An air cylinder closes a gripper's jaw, and its rear end swings on this fixed block.
- Pin: 12 mm, its axis level and 35.3 mm above an aluminium plate 12 mm thick.
- The cylinder's fork straddles the block with a gap of 32 mm. The fork's root and the cylinder's end plate are 19 mm ahead of the pin, and the end plate reaches 32.5 mm below the pin's axis.
- The cylinder pushes with 1,180 N along its length and tilts by less than 2°, only ever with its rod end up.
- Screws can only come from below the plate, M8, two at most.
- The air is dusty, and the jaw cycles with every sack.
- 400 a year.

A solid block 30 mm thick leaves 1 mm on each side of the fork, so the cylinder can't wander along its pin. S355 plate of that thickness is plasma-cut to the side profile, with 2 mm to spare under the foot and at its front end. A plasma cut can slant by 1 mm across 30 mm, which is all the room that the fork and the end plate leave, so those two faces are milled square to the sides. The 12 mm pin hole is then drilled and reamed.

The push acts 35.3 mm above the foot and tries to tip the block with 42 N m. The foot is therefore as long as the end plate allows: 36 mm, or 18 mm ahead of the pin. The two M8 screws are 20 mm apart along the push. The front one is 28 mm from the rear edge, so it holds about 1.5 kN, which is easy for an M8.

The threads are 15 mm deep, and the sides stay straight for that height before they taper to a nose of 13 mm radius. The nose clears the fork's root by 6 mm.

The model, in CadQuery:

```python
"""Cylinder anchor. The origin is on the pin's axis, at one side of the block. X points ahead, Y up and Z along the pin, so the foot is at y = -35.3."""

from math import acos, asin, atan2, cos, degrees, radians, sin
import cadquery as cq

PITCH = {3: 0.5, 4: 0.7, 5: 0.8, 6: 1, 8: 1.25, 10: 1.5, 12: 1.75, 16: 2}
DECK_T = 12
PILLOW_H = 33.3
REAR_CLEVIS_PIN, REAR_CLEVIS_NOSE = 12, 13
LEVER_L = 90
RAM_STROKE = 80
RAM_SHUT = 320
ANCHOR_W, ANCHOR_T, ANCHOR_SCREWS = 36, 30, 20


def polar(r, angle):
    return cq.Vector(r * cos(radians(angle)), r * sin(radians(angle)))


JAW_SWING = 2 * degrees(asin(RAM_STROKE / 2 / LEVER_L))
LEVER_PIN = polar(LEVER_L, 90 - JAW_SWING / 2)
ANCHOR_PIN = LEVER_PIN - cq.Vector(RAM_SHUT + RAM_STROKE, 0)
ANCHOR_H = ANCHOR_PIN.y - PILLOW_H - DECK_T


def tapped(body, plane, places, m, depth):
    """A blind thread; its core hole runs on for three pitches."""
    core = round(m - PITCH[m] + 0.04, 1)
    body = body.copyWorkplane(plane).pushPoints(places).hole(m, depth)
    return body.copyWorkplane(plane).pushPoints(places).hole(core, depth + 3 * PITCH[m])


def tangent(point, centre, r, hand):
    """Where a line from the point touches the circle, on its left (1) or right (-1)."""
    way = cq.Vector(point) - cq.Vector(centre)
    return cq.Vector(centre) + polar(r, degrees(atan2(way.y, way.x) - hand * acos(r / way.Length)))


ANCHOR_TAP = 15
ANCHOR_TAPS = [(a * ANCHOR_SCREWS / 2, ANCHOR_T / 2) for a in (-1, 1)]

foot, knee = ([(a * ANCHOR_W / 2, y) for a in (-1, 1)] for y in (-ANCHOR_H, ANCHOR_TAP - ANCHOR_H))
right = tangent(knee[1], (0, 0), REAR_CLEVIS_NOSE, -1)
left = tangent(knee[0], (0, 0), REAR_CLEVIS_NOSE, 1)

anchor = (
    cq.Workplane("XY")
    .moveTo(*foot[0])
    .lineTo(*foot[1])
    .lineTo(*knee[1])
    .lineTo(right.x, right.y)
    .threePointArc((0, REAR_CLEVIS_NOSE), (left.x, left.y))
    .lineTo(*knee[0])
    .close()
    .extrude(ANCHOR_T)
)

# The pin's bore, with its lead-in
anchor = (
    anchor.copyWorkplane(cq.Workplane("XY", origin=(0, 0, ANCHOR_T)))
    .pushPoints([(0, 0)])
    .cskHole(REAR_CLEVIS_PIN, REAR_CLEVIS_PIN + 2 * 0.5, 90)
)

anchor = tapped(anchor, cq.Workplane("XZ", origin=(0, -ANCHOR_H, 0)), ANCHOR_TAPS, 8, ANCHOR_TAP)

result = anchor
```
